Background: in a pair of locking pliers this jaw swings up against a fixed jaw, driven by the moving handle. The origin is its pivot; the tips point to -x and the closed bite line is y = 0.

Requirements:
- Pivot on a 6 mm rivet at the origin, between cheeks 6.6 mm apart that begin behind the toothed part. Load on the rivet: 11.2 kN.
- Take the handle's drive from a 6 mm rivet at (-3.1, -31.9), between cheeks 6.7 mm apart. Load: 8.4 kN.
- Clamp with 6 kN at x = -39.5, on round or hexagonal steel up to 34 HRC.
- Mesh at the tip with 90° teeth 1.6 mm apart, whose crests start at x = -61.2.
- Cut 1.5 mm soft wire against a flat at y = 1.3, from x = -27.8 to -9.3.
- Stop after opening 50°, on the fixed jaw's face at y = 2, flat from x = 10 to 17.
- Hold a spring loop of 0.9 mm wire, 6 mm outside, at (0.5, -18.5).

The works makes 200,000 a year.

A jaw that bites, cuts and turns under 11 kN needs one hard, tough piece. I choose 42CrMo4, drop forged flat and hardened to 50 HRC. The body is ground to 6.4 mm, which leaves 0.2 mm of play between the frame's cheeks.

The toothed rim stays 12.5 mm wide, ahead of the cheeks. Fine teeth at the tip mesh with the opposite jaw, and coarser ones line a hollow, where round work rests on two neighbouring teeth.

The cutter is a ridge in the throat, ground 34° to each side. Its edge stands at y = 1.3 and meets the flat while the tip teeth still have 0.2 mm to go. The play in the pivot lets the tips close under load.

A heel behind the pivot is shaped to lie on the stop face at 50°. For the spring, the body is recessed to an ear 2.4 mm thick with a 4 mm hole. This leaves a bridge 2.4 mm wide, which fits inside the loop's 4.2 mm.

CAD program (FreeCAD, mm):

```python
"""Moving jaw."""

import FreeCAD as App
import Part
from FreeCAD import Vector
from math import atan2, cos, degrees, hypot, radians, sin, sqrt, tan

AB = 32
B_ANGLE = -95.5
OPENING = 50  # of the jaws, against the stop
JAW_T = 6.4
RIVET_HOLE = 6.15
JAW_REACH, THROAT_X, RIM_W, RIM_EDGE_R = 62, -28, 12.5, 0.6
FORGE_DRAFT, JAW_EDGE_R = 7, 2
FLANK_STOCK = 0.2
FINE_PITCH, FINE_TEETH = 1.6, 4
TOOTH_PITCH, TEETH = 2.6, 10
HOLLOW_X, HOLLOW_DEPTH = -39.5, 4.6
RIM = [(-62.5, -1.4, 1.5), (-62.5, 4, 3), (-52, 12.5, 18), (-36, 13, 14), (THROAT_X, 8.5, 6), (THROAT_X, 1.2, 1.5), (-40, 4.3, 30), (-55, -1.4, 6)]
ANVIL_Y, BLADE_END, BLADE_BEVEL, BLADE_ROOT = 1.3, -16, 34, -8
TIP_GAP = 0.2
STOP_Y = 2  # the fixed jaw's stop face, on which the heel lands
MOVING_JAW = [(-7.5, -3.3, 3), (-28, -3.8, 6), (-40, -8, 5), (-60.5, 0, 2.6), (-60.5, -7.5, 8), (-45, -21.5, 45), (-22, -26, 45),
              (-10, -32.8, 3), (-6.5, -39.3, 5), (3.5, -37.3, 6.5), (2.8, -13.5, 2)]
HEEL, BOSS = [(14.5, 2.6), (7.5, 3)], [(6.6, 6.6, 6.5), (-7.5, 6.6, 6.5)]  # the heel as x and radius along the stop
EYE, EYE_D, EAR_R, EAR_T = (0.5, -18.5), 4, 4.4, 2.4
EYE_RECESS = [(-2.4, -15.6, 2.8), (-2.4, -21.4, 2.8), (7, -23.5), (7, -14)]  # a thin ear for a round spring loop

ORIGIN, UP = Vector(0, 0, 0), Vector(0, 0, 1)


def polar(length, angle, origin=(0, 0)):
    return origin[0] + length * cos(radians(angle)), origin[1] + length * sin(radians(angle))


def turned(point, angle, origin=(0, 0)):
    return polar(hypot(*point), degrees(atan2(point[1], point[0])) + angle, origin)


def drafted(corners, height, draft, z=0):
    """A block with draft on a counterclockwise outline of straight sides, each corner rounded by its radius."""
    inset = height * tan(radians(draft))
    points = [Vector(corner[0], corner[1], z) for corner in corners]
    bends, starts, ends = [], [], []
    for i, corner in enumerate(corners):
        point = points[i]
        before = (point - points[i - 1]).normalize()
        after = (points[(i + 1) % len(points)] - point).normalize()
        inward0, inward1 = UP.cross(before), UP.cross(after)
        if len(corner) > 2:
            radius = corner[2]
            axis, turn = before.cross(after), before.getAngle(after)
            setback = radius * tan(turn / 2)
            start, end = point - before * setback, point + after * setback
            start_top = start + inward0 * inset + UP * height
            end_top = end + inward1 * inset + UP * height
            centre = start + inward0 * (radius if axis.z > 0 else -radius)
            bends.append([Part.makeLine(start, start_top).revolve(centre, axis, degrees(turn))])
        else:
            start = end = point
            miter = (inward0 + inward1) * (inset / (1 + inward0.dot(inward1)))
            start_top = end_top = point + miter + UP * height
            bends.append([])
        starts.append((start, start_top))
        ends.append((end, end_top))

    # the sides in order round the outline, each bend before the flat that follows it
    sides = []
    for bend, (a, a_top), (b, b_top) in zip(bends, ends, starts[1:] + starts[:1]):
        sides += bend + [Part.Face(Part.makePolygon([a, b, b_top, a_top, a]))]

    caps = []
    for level in (z, z + height):
        edges = [e for side in sides for e in side.Edges if all(abs(v.Z - level) < 1e-6 for v in e.Vertexes)]
        caps.append(Part.Face(Part.Wire(edges)))
    return Part.makeSolid(Part.Shell(sides + caps))


def both_sides(half):
    return half.fuse(half.mirror(ORIGIN, UP))


def band(x0, x1, y0, y1, width=40):
    return Part.makeBox(x1 - x0, y1 - y0, width, Vector(x0, y0, -width / 2))


def forged(corners, width, radius):
    """A slab with draft from the parting to both sides."""
    half = drafted(corners, width / 2, FORGE_DRAFT)
    rim = [e for e in half.Edges if all(v.Z > width / 2 - 1e-6 for v in e.Vertexes)]
    return both_sides(half.makeFillet(radius, rim))


def broach_outline():
    """What the broach takes off the moving jaw: 90 degree teeth, fine and meshing at the tip, then on a hollow arc."""
    tip, low = -JAW_REACH, TIP_GAP / 2 - FINE_PITCH / 4
    crests = [(tip - TOOTH_PITCH, low), *((tip + i * FINE_PITCH, low) for i in range(FINE_TEETH + 1))]
    start, rise = crests[-1][0], HOLLOW_DEPTH - low
    radius = ((start - HOLLOW_X) ** 2 + rise**2) / (2 * rise)
    for i in range(1, TEETH + 1):
        x = start + i * TOOTH_PITCH
        crests.append((x, HOLLOW_DEPTH - radius + sqrt(radius**2 - (x - HOLLOW_X) ** 2)))
    points = [(crests[0][0], -15)]
    for (x0, y0), (x1, y1) in zip(crests, crests[1:]):
        points += [(x0, y0), ((x0 + x1 + y1 - y0) / 2, (y0 + y1 + x1 - x0) / 2)]
    x, y = crests[-1]
    throat = [(x, y), (THROAT_X, y), (THROAT_X, -15)]
    return [(x, -y) for x, y in points + throat]


def moving_forging():
    """The moving jaw without teeth and holes."""
    heel = [(*turned((x, STOP_Y), -OPENING), radius) for x, radius in HEEL]
    slope = tan(radians(FORGE_DRAFT))
    body = forged(MOVING_JAW + heel + BOSS, JAW_T + 2 * FLANK_STOCK, JAW_EDGE_R)
    rim = forged([(x, -y, radius) for x, y, radius in RIM], RIM_W, RIM_EDGE_R)

    # the cutter's blade and the spring's ear
    sections = []
    for z in (0, JAW_T / 2 + FLANK_STOCK):
        x0, x1, y = THROAT_X - 1 + z * slope, BLADE_END - z * slope, ANVIL_Y - z / tan(radians(BLADE_BEVEL))
        corners = [(x0, BLADE_ROOT, z), (x1 + 8, BLADE_ROOT, z), (x1 + z, y, z), (x0, y, z)]
        sections.append(Part.makePolygon([Vector(*corner) for corner in corners + corners[:1]]))
    blade = both_sides(Part.makeLoft(sections, True, True))
    ear = Part.makeCone(EAR_R, EAR_R - EAR_T / 2 * slope, EAR_T / 2, Vector(*EYE, 0))
    ear.rotate(Vector(*EYE, 0), UP, 180)  # the seam lies inside the jaw
    ear = both_sides(ear)

    recess = drafted(EYE_RECESS, JAW_T / 2, -10, EAR_T / 2)
    forging = body.fuse(rim).fuse(blade).fuse(ear).removeSplitter()
    return forging.cut(recess).cut(recess.mirror(ORIGIN, UP))


def flanks(width):
    """What is ground off a jaw where it lies between the cheeks."""
    return band(THROAT_X, 30, -45, 30).cut(band(THROAT_X, 30, -45, 30, width))


broach_points = [Vector(x, y, -20) for x, y in broach_outline()]
broach = Part.Face(Part.makePolygon(broach_points + broach_points[:1])).extrude(Vector(0, 0, 40))
rivet_holes = [
    Part.makeCylinder(RIVET_HOLE / 2, 40, Vector(x, y, -20))
    for x, y in [(0, 0), polar(AB, B_ANGLE)]
]
eye = Part.makeCylinder(EYE_D / 2, 40, Vector(*EYE, -20))

result = moving_forging().cut(broach).cut(flanks(JAW_T))
for hole in rivet_holes + [eye]:
    result = result.cut(hole)
result = result.removeSplitter()
Part.show(result)
```
